An underwater vehicle's plastic pressure tube lies between two frame rails. Pairs of clamps, one half above and one below, hold it at two places. Sizes are from the tube's axis.

- Tube: 110 mm outside; it must not be crushed.
- Rubber liner: EPDM of 50 Shore A, glued into the clamp, 2.5 mm thick, to be squeezed 0.5 mm on the tube. It has a 1 mm base and two ribs, each 1.5 mm wide, that run round the tube.
- Rails: HDPE, 30 mm high, centred on the axis, from 56.5 to 66.5 mm out on each side. An M4 bolt with a lock nut runs vertically through each, 61.5 mm out.
- Float above: leaves a 60 mm radius round the tube, and rests 18 mm above the axis on whatever lies on the rails.
- Load: 80 N, when the vehicle is snatched up by its handle.
- Sea water. 1,200 halves a year.

To protect the tube, the bolts must not set the grip. The ears seat metal on rail, 15 mm from the axis, and the 57 mm inner radius fixes the liner's 0.5 mm squeeze as long as the rail keeps its height. HDPE yields at about 25 MPa, and an M4's usual 2.5 N m would press 3.1 kN on the ear's 104 mm2, or 30 MPa. So the bolts get only 0.5 N m beyond the lock nuts' own drag: 0.6 kN, or 6 MPa, which sinks each ear by less than 0.1 mm.

The band is 2.5 mm thick, so its outside is at 59.5 mm, just inside the float's 60 mm. The ears are 3 mm thick to meet the float at 18 mm.

Half of the 80 N comes on each ear. The liner's squeezed ribs push harder, and all the time: about 1.5 MPa on 2 x 1.5 mm of rib, 106 mm across the tube, is 480 N, or 240 N an ear. Over about 5 mm from band to bolt the 280 N bends the 7.5 x 3 mm that the bolt's hole leaves: 280 x 5.2 / 11.3 = 129 MPa, about half the yield of 6061-T6. A 1.6 mm fillet eases the corner where ear meets band.

The profile is constant across the 12 mm width, so it is milled from plate in one outline, then drilled 4.5 mm for the bolts, tumbled and anodised.

CAD program (CadQuery, mm):

```python
"""Hull clamp. Half ring whose ears seat on the rails while its liner presses the hull."""

import cadquery as cq

SIDE_X = 56.5
PLATE_T = 10
RAIL_H = 30
BOLT_X = SIDE_X + PLATE_T / 2
CLAMP_W = 12
CLAMP_EAR = 3
CLAMP_BORE_R, CLAMP_R = 57, 59.5
CLEAR = {2: 2.4, 2.5: 2.9, 3: 3.4, 4: 4.5, 5: 5.5}
SIDES = (1, -1)

ear, reach = RAIL_H / 2, SIDE_X + PLATE_T

ears = cq.Workplane("XY", origin=(0, ear, 0)).box(
    2 * reach, CLAMP_EAR, CLAMP_W, centered=(True, False, False)
)
bore = cq.Workplane("XY").circle(CLAMP_BORE_R).extrude(CLAMP_W)
upper_half = cq.Workplane("XY", origin=(0, ear, 0)).box(
    2 * reach + 2, CLAMP_R, CLAMP_W, centered=(True, False, False)
)
bolts = (
    cq.Workplane("XZ", origin=(0, ear, CLAMP_W / 2))
    .pushPoints([(s * BOLT_X, 0) for s in SIDES])
    .circle(CLEAR[4] / 2)
    .extrude(2 * CLAMP_EAR, both=True)
)

clamp = (
    cq.Workplane("XY")
    .circle(CLAMP_R)
    .extrude(CLAMP_W)
    .union(ears)
    .cut(bore)
    .intersect(upper_half)
    .edges("|Z")
    .filter(lambda e: abs(e.Center().y - ear - CLAMP_EAR) < 0.01 and abs(e.Center().x) < CLAMP_R)
    .fillet(1.6)
    .cut(bolts)
)

result = clamp
```
